Two M6 bolts hold a hollow wind turbine blade, moulded in glass-filled resin, to each of its arms. Their lock nuts sit in a pocket in the blade's outer face. This part lies under the nuts and passes the blade's pull to the resin.

Measured from the midpoint between the bolts:
- Bolts at ±14.5 mm, in steel sleeves of 11.1 mm outside and 6.9 mm bore, which stand in 11.4 mm holes and end under this part.
- Flat pocket floor 65 × 21 mm, corners 2 mm, its centre 2 mm toward the blade's nose. The part is bonded in flush, in a recess made to suit.
- Washers are 12 mm across. The bolts have at least 3.9 mm of length to spare for this part.
- Each bolt is tightened to 8 kN. At 900 rpm the blade pulls with 3.6 kN / 4 = 0.9 kN a bolt, before prying.
- Open to driving rain at -30 to 50 °C.
- We need 18,000 a year.

Without a plate, each 12 mm washer would overlap the resin round its 11.4 mm hole by only 11 mm², and 0.9 kN on that is 82 MPa. One plate under both nuts has about 957 mm² on the resin, so the pair's 1.8 kN comes to 1.9 MPa on average.

The plate measures 62.6 × 18.6 mm, which fills the pocket's floor but for 1.2 mm all round. Its outline is centred 2 mm to one side of the bolts, as the floor is. The two 6.6 mm holes are smaller than the sleeves' bore, so the plate covers the whole end of each sleeve, and the 8 kN preload goes into steel: 8,000 / 59.46 = 135 MPa.

At 1.9 mm thick it leaves at least 2 mm of thread past the lock nut. It is a flat blank with two holes, so one stroke of a compound die makes it, which suits 18,000 a year. Stainless 316 stands the rain without relying on paint.

The part in OpenSCAD (millimetres):

```openscad
// Blade plate.

$fn = 96;

M6_CLEARANCE = 6.6;
BOLT_PITCH = 29;
POCKET_L = 65;
POCKET_W = 21;
POCKET_SHIFT = -2;
POCKET_CORNER = 2;
// a plate bonded flush into each pocket's floor, and painted over, spreads the bolts' pull over boss and skin
PLATE_T = 1.9;
PLATE_INSET = 1;
PLATE_PLAY = 0.4;
PLATE_L = POCKET_L - 2 * PLATE_INSET - PLATE_PLAY;
PLATE_W = POCKET_W - 2 * PLATE_INSET - PLATE_PLAY;

module rounded_rectangle(length, width, radius) {
    offset(r = radius)
        square([length - 2 * radius, width - 2 * radius], center = true);
}

module plate() {
    linear_extrude(height = PLATE_T)
        difference() {
            translate([POCKET_SHIFT, 0])
                rounded_rectangle(PLATE_L, PLATE_W, POCKET_CORNER);
            for (x = [-BOLT_PITCH / 2, BOLT_PITCH / 2])
                translate([x, 0])
                    circle(d = M6_CLEARANCE);
        }
}

plate();
```
